This piece closes the top of a model speedboat's hull and carries everything aboard. Datum: x forward from its aft edge, y from the centreline, depth below its edge flange.

- Hull: a flange to glue on, 114 mm either side to x = 245, ending at x = 693. The keel's inside is at depth 60.
- Motor: 36 mm diameter, 57 mm long, face at x = 328, axis at depth 38, tilted 12°. Its mount's screws are at x = 343 and 359, y = ±30.5, and stand at depth 39. They bite in plywood bearers glued under this piece.
- Stern tube: 7 mm, on the motor's axis, crossing depth 57 at x = 239.
- Rudder tube: 7 mm, upright at x = 103.
- Closures, glued round the tubes: a saddle on the stern tube, its 73 × 18 mm sole at depth 57, and a 30 × 20 mm block on the rudder tube, from the keel up to depth 51.
- Battery bridge: 48 × 150 mm, centred at x = 210.5, standing at depth 39.
- Steering tray 107 × 87 mm, its servo hanging to depth 42 about x = 148, beside a 52 × 38 mm receiver, walled off aft.

The hull fixes both tubes. The closed space below must breathe. Splashing fresh water, 0 to 45 °C; 50 a year.

One sheet can be deck, tub and radio box together, which leaves no seams for water to find. I form it from ABS and rout the edge and holes; 50 a year justifies a forming tool but not a mould.

Walls have at least 5° of draft and upper edges are rounded to about 3 mm, so that the sheet draws and releases. It averages 1.2 mm and thins to about 0.7 mm in the deepest corners.

The tub's floor lies at depth 39 for bridge and motor. A 40 mm wide channel sinks to depth 57 for the shaft, 2 mm clear of the hull. The radio box measures 116 × 138 mm at its rim, enough for tray and receiver side by side, with notches in its front wall for leads. The foredeck is arched both ways, which stiffens the thin sheet.

Since the hull locates the tubes, their openings are loose: a slot 10 mm wide and an 11 mm hole. Five 2 mm holes high in the box's rim vent the space below.

The part in FreeCAD (millimetres):

```python
"""Deck. x runs forward from the aft edge, y to port, z up; the edge flange's upper face is at z = 112, so a depth is 112 - z."""

import math
import FreeCAD as App
import Part
from FreeCAD import Vector

SIDES = (1, -1)
WALL = 1.2  # the mean of the formed sheet, which thins to 0.7 in the deepest corners
DRAFT, EDGE_R = 5, 2.8
SHEER = [(0, 117, 7), (245, 117, 1500), (440, 108, 480), (575, 71, 550), (696, 7.5, 5)]
SKIRT_Z, FLANGE_Z, SKIRT_TRIM = 106, 112, 0.3  # the skirt is trimmed so far outside the sheer
SIDE_DECK = [(9, 110, 4), (245, 110, 1500), (439, 101, 480), (572, 64.5, 550), (688, 3.5, 3.5)]
HATCH_RECESS = [(9, 92, 4), (200, 92, 1200), (335, 88, 550), (421, 73, 3)]
CROWN_AT, CROWN_Z, CROWN_R, CAMBER_R = 220, 129.5, 8500, 700  # the deck is arched along and across
GUTTER = [(25, 97, 4), (340, 93, 200), (427, 78, 4)]
GUTTER_FROM, GUTTER_RISE = 60, 0.8  # it drains aft; degrees
COAMING, COAMING_Z = [(21, 87.5, 4), (200, 87.5, 1200), (334, 83.5, 550), (416.5, 69.5, 4)], 119
TUB, FLOOR_Z = [(36, 82, 4), (200, 82, 1200), (333, 78, 450), (383, 69.5, 3), (383, 42, 5), (411, 42, 3)], 73
AFT_RIB, AFT_RIB_Z, AFT_RIB_DRAFT = [(8, 45, 3), (15, 45, 3)], 116.5, 12
AFT_BLOCK, AFT_BLOCK_Z, AFT_BLOCK_DRAFT = (22.5, 29, 51, 81), 126, 25  # its top: from x, to x, from y, to y
BOX_AFT, BOX_FRONT, BOX_Y, BOX_WALL, BOX_Z = 50, 179, 75.5, 6.5, 108  # the radio box, outside
BOX_LEDGE_Z, BOX_FLOOR_Z, NOTCH_Z = 104, 81, 94
NOTCHES = [(-5, -17), (-31, -46)]  # for the leads, in its front wall
SERVO_WELL, SERVO_WELL_Z = [(72, 16, 10), (92, 30, 20), (167, 30, 7)], 62
CHANNEL, CHANNEL_Z = [(188, 20, 10), (401, 20, 10)], 55
TROUGH, TROUGH_Z = (188, 281, 28, 54), 67
STEP_Z, STEP_DRAFT = 84, 10
STEPS = [(287, 319, 45, 88), (310, 420, 39, STEP_Z), (316, 420, 62, 102)]  # from x, to x, inner y, top z
DECK_SLOT, DECK_HOLE_D = (211, 261, 10), 11  # wide of both tubes, which the hull locates; saddle and block close them
LID_HOLE_D = 2  # in the radio box's rim; there is no lid, and they vent the space between deck and hull
LID_HOLES = [*[(x, side * (BOX_Y - BOX_WALL / 2)) for x in (BOX_AFT + BOX_WALL / 2, BOX_FRONT - BOX_WALL / 2) for side in SIDES],
             (BOX_FRONT - BOX_WALL / 2, (NOTCHES[0][1] + NOTCHES[1][0]) / 2)]
MOTOR_X = 328
MOUNT_HOLE = 3.4
BEARER_Y = 30.5
FOOT_HOLES = [(MOTOR_X + x, side * BEARER_Y) for x in (15, 31) for side in SIDES]
STOCK_X = 103


def both_sides(half):
    """A whole outline, anticlockwise, from its port half."""
    return [(x, -y, r) for x, y, r in half] + half[::-1]


def flipped(corners):
    return [(x, -y, r) for x, y, r in corners[::-1]]


def pair(corners):
    return corners, flipped(corners)


def oblong(x0, x1, y0, y1, r=3):
    return [(x0, y0, r), (x1, y0, r), (x1, y1, r), (x0, y1, r)]


def outline(corners, z=0, grow=0, least=1):
    """The wire round anticlockwise corners (x, y, radius), its sides moved out by grow."""
    arcs = []
    for before, here, after in zip(corners[-1:] + corners[:-1], corners, corners[1:] + corners[:1]):
        a, b = (Vector(q[0] - p[0], q[1] - p[1], 0).normalize() for p, q in ((before, here), (here, after)))
        point = Vector(here[0], here[1], z) + Vector(a.y + b.y, -a.x - b.x, 0) * (grow / (1 + a.dot(b)))
        radius = max(here[2] + math.copysign(1, a.cross(b).z) * grow, least)
        half_turn = a.cross(b).Length / (1 + a.dot(b))  # its tangent
        inward = (b - a).normalize()
        arcs.append((point - a * (radius * half_turn),
                     point + inward * (radius * (math.hypot(1, half_turn) - 1)),
                     point + b * (radius * half_turn)))
    edges = []
    for last, arc in zip(arcs[-1:] + arcs[:-1], arcs):
        edges += [Part.LineSegment(last[2], arc[0]).toShape(), Part.Arc(*arc).toShape()]
    return Part.Wire(edges)


def tan(degrees):
    return math.tan(math.radians(degrees))


def level(shape, z):
    """The edges that lie at height z."""
    return [e for e in shape.Edges
            if all(abs(p.z - z) < 1e-3 for p in [e.CenterOfMass] + [v.Point for v in e.Vertexes])]


def mound(corners, top, bottom, t, draft=DRAFT, r=EDGE_R):
    """A drafted boss with a rounded top, t under the sheet's upper face."""
    boss = Part.makeLoft([outline(corners, z, (top - z) * tan(draft) - t * math.hypot(1, tan(draft))) for z in (bottom, top - t)], True, True)
    if r:
        boss = boss.makeFillet(r - t, level(boss, top - t))
    return boss


def hollow(corners, top, floor, t, draft=DRAFT, r=EDGE_R):
    """The room of a drafted pocket with a rounded floor, t under the sheet's upper face."""
    room = Part.makeLoft([outline(corners, z, (z - top) * tan(draft) + t * math.hypot(1, tan(draft)), r + t + 0.7) for z in (floor - t, top + 0.5)], True, True)
    return room.makeFillet(r + t, level(room, floor - t))


def rim(part, z, before):
    """The edges at height z that the part did not have before."""
    old = [e.CenterOfMass for e in level(before, z)]
    return [e for e in level(part, z) if all((e.CenterOfMass - c).Length > 1e-3 for c in old)]


def side_decks(t):
    """Side decks and foredeck: an arched horseshoe round the hatch."""
    port = SIDE_DECK[::-1] + HATCH_RECESS
    centre, axis = Vector(CROWN_AT, 0, CROWN_Z - CROWN_R), Vector(0, 1, 0)
    decks = Part.makeLoft([outline(port + flipped(port), z, (COAMING_Z - z) * tan(DRAFT) - t) for z in (SKIRT_Z + 1, CROWN_Z + 1)], True, True)
    camber = Part.Face(Part.Wire(Part.makeCircle(CAMBER_R - t)))
    # upright, with the circle's seam out to port
    camber.Placement = App.Placement(Vector(CROWN_AT, 0, CROWN_Z - CAMBER_R), App.Rotation(Vector(1, 1, 1), 120))
    camber.rotate(centre, axis, -2)
    decks = decks.common(camber.revolve(centre, axis, 6))
    top = max(decks.Faces, key=lambda f: f.CenterOfMass.z)
    return decks.makeFillet(EDGE_R - t, top.Edges)


def gutter_floor(t):
    """The slope between coaming and side decks."""
    floor = Part.Face(outline(both_sides(GUTTER), SKIRT_Z + 1)).extrude(Vector(0, 0, CROWN_Z - SKIRT_Z))
    x0, x1, y, low = 0, 450, 120, SKIRT_Z - 6
    z0, z1 = (FLANGE_Z - t + (x - GUTTER_FROM) * tan(GUTTER_RISE) for x in (x0, x1))
    side = Part.makePolygon([Vector(x0, -y, low), Vector(x1, -y, low), Vector(x1, -y, z1), Vector(x0, -y, z0), Vector(x0, -y, low)])
    return floor.common(Part.Face(side).extrude(Vector(0, 2 * y, 0)))


def radio_box(t):
    """Its walls, the ledge round them and its floor, as bosses that stand in the tub."""
    aft, front, side = BOX_AFT + BOX_WALL, BOX_FRONT - BOX_WALL, BOX_Y - BOX_WALL
    (port_end, block_port), (block_starboard, starboard_end) = NOTCHES
    outer = [(BOX_FRONT, port_end, 3), (BOX_FRONT, BOX_Y, 3), (BOX_AFT, BOX_Y, 3), (BOX_AFT, -BOX_Y, 3), (BOX_FRONT, -BOX_Y, 3), (BOX_FRONT, starboard_end, 3)]
    inner = [(front, starboard_end, 3), (front, -side, 4), (aft, -side, 4), (aft, side, 4), (front, side, 4), (front, port_end, 3)]
    ledge = [(aft - 2, side + 2, 4), (BOX_FRONT - 1, side + 2, 3), (BOX_FRONT - 1, BOX_Y + 12, 3), (BOX_AFT - 20, BOX_Y + 12, 3)]
    low = FLOOR_Z - 3
    return [mound(oblong(BOX_AFT, BOX_FRONT - 2, -BOX_Y, BOX_Y), BOX_FLOOR_Z, low, t, r=0),
            mound(outer + inner, BOX_Z, low, t),
            mound(ledge + flipped(ledge), BOX_LEDGE_Z, low, t),
            mound(oblong(front, BOX_FRONT, block_starboard, block_port, 3), BOX_Z, low, t),
            mound(oblong(front, BOX_FRONT, starboard_end - 8, port_end + 8, 3), NOTCH_Z, low, t)]


def tub_room(t):
    """The room in the tub: a channel for the shaft, two troughs, steps that follow the hull's V, and the radio box."""
    steps = [(oblong(x0, x1, y, BOX_Y + 12, 4), top) for x0, x1, y, top in STEPS]
    tub = hollow(both_sides(TUB), COAMING_Z, FLOOR_Z, t)
    room = tub.fuse([hollow(both_sides(CHANNEL), FLOOR_Z, CHANNEL_Z, t, r=6), *[hollow(trough, FLOOR_Z, TROUGH_Z, t) for trough in pair(oblong(*TROUGH, 5))]])
    room = room.makeFillet(EDGE_R - t, rim(room, FLOOR_Z - t, tub))
    room = room.cut([mound(corners, top, FLOOR_Z - 0.5 - t, t, STEP_DRAFT, 3) for step, top in steps for corners in pair(step)])
    boxed = room.cut(radio_box(t))
    room = boxed.fuse(hollow(both_sides(SERVO_WELL), BOX_FLOOR_Z, SERVO_WELL_Z, t, r=4))
    return room.makeFillet(EDGE_R - t, rim(room, BOX_FLOOR_Z - t, boxed))


def deck_form(t):
    """All that lies under the deck's upper face (t = 0) or under its underside (t = WALL)."""
    form = mound(both_sides(SHEER), FLANGE_Z, SKIRT_Z - t, t, r=3)
    form = form.common(Part.Face(outline(both_sides(SHEER), SKIRT_Z - WALL, SKIRT_TRIM)).extrude(Vector(0, 0, CROWN_Z - SKIRT_Z)))
    form = form.fuse(Part.Face(outline(both_sides(GUTTER), SKIRT_Z + 1, t + 1)).extrude(Vector(0, 0, CHANNEL_Z - SKIRT_Z - 6 - t)))
    closed = form.fuse([side_decks(t), gutter_floor(t), mound(both_sides(COAMING), COAMING_Z, SKIRT_Z + 2, t), mound(both_sides(AFT_RIB), AFT_RIB_Z, SKIRT_Z + 2, t, AFT_RIB_DRAFT)])
    form = closed.cut(tub_room(t))
    form = form.makeFillet(EDGE_R - t, rim(form, COAMING_Z - t, closed))
    return form.fuse([mound(corners, AFT_BLOCK_Z, FLANGE_Z - 2, t, AFT_BLOCK_DRAFT) for corners in pair(oblong(*AFT_BLOCK, 3))])


def tube_slot(x0, x1, width, z):
    r, top = width / 2, z + 1
    a, b = Vector(x0 + r, -r, top), Vector(x1 - r, -r, top)
    c, d = Vector(x1 - r, r, top), Vector(x0 + r, r, top)
    slot = Part.Wire([Part.LineSegment(a, b).toShape(),
                      Part.Arc(b, Vector(x1, 0, top), c).toShape(),
                      Part.LineSegment(c, d).toShape(),
                      Part.Arc(d, Vector(x0, 0, top), a).toShape()])
    return Part.Face(slot).extrude(Vector(0, 0, -WALL - 2))


holes = [tube_slot(*DECK_SLOT, CHANNEL_Z),
         Part.makeCylinder(DECK_HOLE_D / 2, 6, Vector(STOCK_X, 0, SERVO_WELL_Z - 3)),
         *[Part.makeCylinder(LID_HOLE_D / 2, 5, Vector(x, y, BOX_Z - 2.5)) for x, y in LID_HOLES],
         *[Part.makeCylinder(MOUNT_HOLE / 2, 6, Vector(x, y, FLOOR_Z - 3)) for x, y in FOOT_HOLES]]
deck = deck_form(0).cut([deck_form(WALL), *holes])

result = deck
Part.show(result)
```
